A driven wheel of an indoor service robot sits on a keyed hub on a 15 mm gearmotor shaft, and this part keeps it there and alone sets its place along the shaft. Measured from the shaft's end face, which has an M5 thread 13 mm deep, the outer face of the rim's 6 mm web lies flush, the hub's end stands back 1 mm, and behind the web the hub's 62 mm flange has six M5 threads on a 48 mm circle. The tyre pushes sideways with up to 80 N, the rim leaves a room 122 mm across and 16 mm deep, six 20 mm holes on a 90 mm circle in the web should stay open, and 80 pieces are needed a year.

The wheel needs one stop that ties its web to the shaft's end. A flat disc does this: six screws pass through it and the web into the hub, and a seventh in the middle draws it onto the shaft. Because the hub ends 1 mm short, the disc touches the shaft and not the hub, so the hub's length does not shift the wheel.

It is laser-cut from 3 mm mild steel, tumbled and zinc-plated; a flat blank needs no turning. The disc is 62 mm across, like the hub's flange, which leaves 4 mm to the web's open holes. All seven holes are 5.5 mm, clearance for M5. With 5 mm screw heads it fills 8 of the 16 mm of depth. The 80 N is small for a plate held all round on a 48 mm circle.

CAD program (build123d, mm):

```python
"""Wheel retainer. The rim's screws hold it on the wheel and the end screw on the shaft's end, which alone sets the wheel's place."""

import math
from build123d import *

HUB_D = 62
HUB_PCD = 48
RETAINER_T = 3
METRIC = {3: (0.5, 2.5, 3.4), 4: (0.7, 3.3, 4.5), 5: (0.8, 4.2, 5.5), 6: (1, 5, 6.6), 8: (1.25, 6.8, 9), 10: (1.5, 8.5, 11)}


def sin(a):
    return math.sin(math.radians(a))


def cos(a):
    return math.cos(math.radians(a))


def polar(d, angles):
    return [(d / 2 * cos(a), d / 2 * sin(a)) for a in angles]


def disc(points, d, mode=Mode.SUBTRACT):
    """Circles in a sketch."""
    with Locations(*points):
        Circle(d / 2, mode=mode)


HUB_SCREWS = polar(HUB_PCD, range(0, 360, 60))

with BuildPart() as part:
    with BuildSketch():
        Circle(HUB_D / 2)
        disc(HUB_SCREWS + [(0, 0)], METRIC[5][2])
    extrude(amount=RETAINER_T)

result = part.part
```
